Handle for a toy screwdriver that small children use and adults sometimes tighten with. 60,000 a year.

Requirements, measured from the mouth where the front piece enters:
- The front piece, which holds the bits, has a round spigot 22 mm across and 3 mm long. Two keys on it, 4 mm wide and opposite each other, reach 12.3 mm from the axis and end 0.5 mm short of the spigot's end.
- A collar on the front piece, 25.6 mm across, lies against the mouth.
- The joint is permanent and carries 3 N m.
- It must suit a small fist: at most 32 mm across and 70 mm long.
- It must not slip in the hand, and have no sharp end.
- Light, and without sink marks.

A solid handle 28 mm thick would sink and cool slowly, so I make it a cup: 28 mm across, 60 mm long, closed at the far end by a 2.2 mm wall. It is ABS, drawn along its axis, with the gate at the mouth, where the collar hides most of the scar.

Eight flutes give grip. Their floors lean inward toward the closed end, so the cavity pulls off without side cores. The bore narrows the same way, which keeps 2.2 to 2.4 mm of wall under the flutes. They start 5 mm from the mouth and leave a full ring round the joint.

The spigot is cemented into a 22.1 mm seat. At 3 N m the cement sees 3,000 / 11 N over π × 22 × 2.5 mm², or 1.6 MPa. Two slots take the keys, which set the angle and back up the cement.

The closed end is bevelled in steps for the palm.

CAD program (build123d, mm):

```python
"""Handle."""

import math
from build123d import *

BOND = 0.1
HANDLE_D = 28
HANDLE_LONG = 60
FLUTES = 8
FERRULE_D = 22
FERRULE_SPIGOT = 3
FERRULE_KEY = 4


def slope(degrees):
    return math.tan(math.radians(degrees))


def flipped(points):
    return tuple((-p[0], *p[1:]) for p in reversed(points))


def paired(*outlines):
    return [*outlines, *map(flipped, outlines)]


def oblong(x0, x1, y0, y1):
    return ((x0, y0), (x1, y0), (x1, y1), (x0, y1))


def inset(points, by):
    """The outline with each side moved in by that much."""
    way = math.copysign(1, sum(a[0] * b[1] - b[0] * a[1] for a, b in zip(points, (*points[1:], points[0]))))
    moved = []
    for before, here, after in zip((points[-1], *points), points, (*points[1:], points[0])):
        n, m = (Vector(a[1] - b[1], b[0] - a[0]).normalized() * way for a, b in ((before, here), (here, after)))
        moved.append(tuple(Vector(*here) + (n + m) * (by / (1 + n.dot(m))))[:2])
    return tuple(moved)


def ring_of(points, z):
    return Wire.make_polygon([(x, y, z) for x, y in points])


def prism(points, z0, z1, draft=0.0):
    """The outline at z0, drawn to z1; it narrows by the draft, or widens by a negative one."""
    if not draft:
        return Solid.extrude(Face(ring_of(points, z0)), (0, 0, z1 - z0))
    low, high = ([(x, y, z) for x, y in outline] for outline, z in ((points, z0), (inset(points, abs(z1 - z0) * slope(draft)), z1)))
    sides = [(low[k - 1], low[k], high[k], high[k - 1]) for k in range(len(low))]
    return Solid(Shell([Face(Wire.make_polygon(corners)) for corners in (low, high, *sides)])).fix()


def turned(profile, origin=(0, 0, 0), axis=(0, 0, 1)):
    """A solid of revolution from (radius, length) points."""
    face = Face(Wire.make_polygon([(r, 0, z) for r, z in profile]))
    return Plane(origin, z_dir=axis) * Solid.revolve(face, 360, Axis.Z)


def ferrule_keys(more=0.0):
    return paired(inset(oblong(FERRULE_D / 2 - 1.5, FERRULE_D / 2 + 1.3, -FERRULE_KEY / 2, FERRULE_KEY / 2), -more))


r, bore = HANDLE_D / 2, (FERRULE_D + BOND) / 2
outside = [(0, HANDLE_LONG), (r - 4, HANDLE_LONG), (r - 1.7, HANDLE_LONG - 1.2), (r - 0.8, HANDLE_LONG - 4), (r, 0), (bore, 0)]
with BuildPart() as handle:
    add(turned([*outside, (bore, FERRULE_SPIGOT), (bore - 0.5, FERRULE_SPIGOT), (bore - 1.1, HANDLE_LONG - 4), (bore - 2.5, HANDLE_LONG - 2.2), (0, HANDLE_LONG - 2.2)]))
    add([Rot(0, 0, 360 * k / FLUTES) * Solid.make_cone(3, 3.8, HANDLE_LONG, Plane((r + 1.9, 0, 5))) for k in range(FLUTES)], mode=Mode.SUBTRACT)
    add([prism(key, 0, FERRULE_SPIGOT) for key in ferrule_keys(BOND / 2)], mode=Mode.SUBTRACT)

result = handle.part
```
